A toy drone's camera sits in a small case that tilts between two cheeks. Design the front half of that case. Dimensions are in mm from the tilt axis and the camera's middle.
- The back half is 22 wide and 15 high, and meets this one on the plane through the tilt axis. The case must open again to change the camera module.
- Module: a block 8.5 square from 1 to 7.4 ahead of the axis, with a lens barrel of 7.8 diameter that ends at 8.8.
- The picture's horizon must be true within 1°.
- The cheeks' faces are 24.5 apart. A rubber ring, 6 bore and 1.5 thick, is squeezed between each cheek and the case to hold the angle.
- A pivot pin with a 3.96 neck enters each side. Its shoulder stands at 12.0 from the middle and its barbs catch at 9.8.
- 200,000 a year; moulds without slides preferred.

Parting the case on the tilt axis puts half of each 4 mm pivot hole in each half, so the mould needs no slide. The piece is ABS, 9 mm deep, with 1.1 mm sides and a 1.6 mm face.

A square pocket sets the horizon. At its floor it is 8.56 mm wide for the 8.5 mm block, which lets the module turn by 0.06/8.5, or 0.4°. Its mouth widens to lead the block in. The lens looks out through an 8 mm hole in a shallow recess.

At each side a collar of 6 mm diameter stands out to 12 mm from the middle. It carries the rubber ring, which the cheek squeezes from 1.5 to 1.25 mm, and it ends at the pin's shoulder. The side wall's inner face at 9.9 mm gives the barbs their catch.

Two bosses with 1.1 mm pilot holes take screws from behind, on one diagonal. Two 1.6 mm dowels on the other diagonal line up the halves. The dimples and the row of dots are decoration.

Each dowel stands on a block 5.4 mm square, which runs into the walls. A block of 4.8 by 5 mm would stop 0.03 to 0.13 mm short of the side wall, and leave a slit 3.4 mm deep that no steel can form. The corner outside each screw boss is filled, because left open it would need a sliver of steel 7.4 mm high and at most 0.6 mm thick. Along the side wall the filling stops 2.5 mm from the tilt axis, which leaves the pin's barbs their room.

The part in CadQuery (millimetres):

```python
"""Camera front: z points ahead along the lens from the tilt axis, and y up."""

import math
import cadquery as cq

DRAFT = 1.0
PILOT = {1.4: 1.1, 1.7: 1.35, 2.2: 1.75}  # pilot holes of tapping screws, by the screw's diameter
SIDES = (1, -1)
CAMERA_HALF, CAMERA_HIGH, CAMERA_DEEP = 11, 15, 9  # CAMERA_DEEP: each half, from the tilt axis
CAMERA_WALL, CAMERA_FACE, RECESS, LENS_D = 1.1, 1.6, (15, 9.2), 8
DIMPLE_X, DIMPLE_D, DOTS, DOT_PITCH, DOT_Y, DOT_D = 9.1, 1.8, 11, 1.5, -5.8, 0.8
CAMERA_SCREWS = [(7.4, 3.9), (-7.4, -3.9)]
SENSOR_BLOCK = 8.5
POCKET_Z = 4.5
PIVOT_HOLE_D = 4
O_RING = (6, 1.5)
COLLAR_X = 12


def lean(height, draft=DRAFT):
    return abs(height) * math.tan(math.radians(draft))


def tapered(wide, long, *levels, r=0.0):
    """A rectangle with corner radius r, lofted through levels (z, inset)."""
    sections = []
    for z, inset in levels:
        section = cq.Sketch().rect(wide - 2 * inset, long - 2 * inset)
        if r:
            section = section.vertices().fillet(r - inset).reset()
        sections.append(section.moved(cq.Location((0, 0, z))))
    return cq.Workplane("XY").placeSketch(*sections).loft(ruled=True)


def prism(wide, long, z0, z1, r=0.0, inset=0.0, draft=DRAFT):
    """A rectangle at z0, extruded to z1 with draft."""
    return tapered(wide, long, (z0, inset), (z1, inset + lean(z1 - z0, draft)), r=r)


def pin(d, z0, z1, draft=DRAFT, tip=0.0, mouth=0.0):
    """A round boss or core of diameter d at z0, drafted toward z1; tip chamfers that end, mouth leads into the other."""
    r0, r1, way = d / 2, d / 2 - lean(z1 - z0, draft), math.copysign(1, z1 - z0)
    start = [(r0 + mouth, z0), (r0, z0 + way * mouth)] if mouth else [(r0, z0)]
    end = [(r1, z1 - way * tip), (r1 - tip, z1)] if tip else [(r1, z1)]
    section = [(0, z0), *start, *end, (0, z1)]
    return cq.Workplane("XZ").polyline(section).close().revolve(360, (0, 0), (0, 1))


def placed(tool, points):
    """A copy of the tool at each point."""
    return cq.Workplane("XY").pushPoints(points).eachpoint(lambda loc: tool.val().moved(loc))


def camera_half(screws):
    part = (
        prism(2 * CAMERA_HALF, CAMERA_HIGH, 0, CAMERA_DEEP, r=2.2, draft=0.6)
        .faces(">Z").edges().fillet(0.7)
        .cut(prism(2 * CAMERA_HALF, CAMERA_HIGH, 0, CAMERA_DEEP - CAMERA_FACE, r=2.2, inset=CAMERA_WALL, draft=0.6))
        .union(placed(pin(5.2, CAMERA_DEEP - 1, 0), screws))
    )
    collar = pin(O_RING[0], CAMERA_HALF - 0.5, COLLAR_X, draft=0, tip=0.25)
    bore = pin(PIVOT_HOLE_D, COLLAR_X, 0, draft=0, mouth=0.2)
    for side in SIDES:
        part = part.union(collar.rotate((0, 0, 0), (0, 1, 0), side * 90))
    for side in SIDES:
        part = part.cut(bore.rotate((0, 0, 0), (0, 1, 0), side * 90))
    below = cq.Workplane("XY").box(40, 40, 10).translate((0, 0, -5))
    return part.cut(below)


def make_camera_front():
    dots = [((k - (DOTS - 1) / 2) * DOT_PITCH, DOT_Y) for k in range(DOTS)]
    part = (
        camera_half(CAMERA_SCREWS)
        .cut(prism(*RECESS, CAMERA_DEEP + 0.1, CAMERA_DEEP - 0.4, r=1.4, draft=15))
        .cut(pin(LENS_D, CAMERA_DEEP, CAMERA_DEEP - 2))
        .cut(placed(pin(DIMPLE_D, CAMERA_DEEP, CAMERA_DEEP - 0.3, draft=15), [(side * DIMPLE_X, 0) for side in SIDES]))
        .cut(placed(pin(DOT_D, CAMERA_DEEP, CAMERA_DEEP - 0.25, draft=15), dots))
    )
    pocket = tapered(
        SENSOR_BLOCK, SENSOR_BLOCK,
        (CAMERA_DEEP - CAMERA_FACE, -0.03), (POCKET_Z + 0.4, -0.06), (POCKET_Z, -0.3),
    )
    part = part.union(
        prism(SENSOR_BLOCK + 2.6, SENSOR_BLOCK + 2.6, CAMERA_DEEP - CAMERA_FACE, POCKET_Z).cut(pocket)
    )
    # fills the corner outside each screw's boss, clear of the pivot's barbs
    corners = [(x + side * 0.4, y + side * 0.6) for (x, y), side in zip(CAMERA_SCREWS, SIDES)]
    part = part.union(placed(prism(4.6, 4.2, CAMERA_DEEP - 1, 0), corners))
    part = part.cut(placed(pin(PILOT[1.4], 0, 5, draft=0.5, mouth=0.2), CAMERA_SCREWS))
    # dowels, on blocks that run into the walls
    dowels = [(x, -y) for x, y in CAMERA_SCREWS]
    return (
        part
        .union(placed(prism(5.4, 5.4, CAMERA_DEEP - 1, 4), dowels))
        .union(placed(pin(1.6, 4.5, -1.5, tip=0.3), dowels))
    )


result = make_camera_front()
```
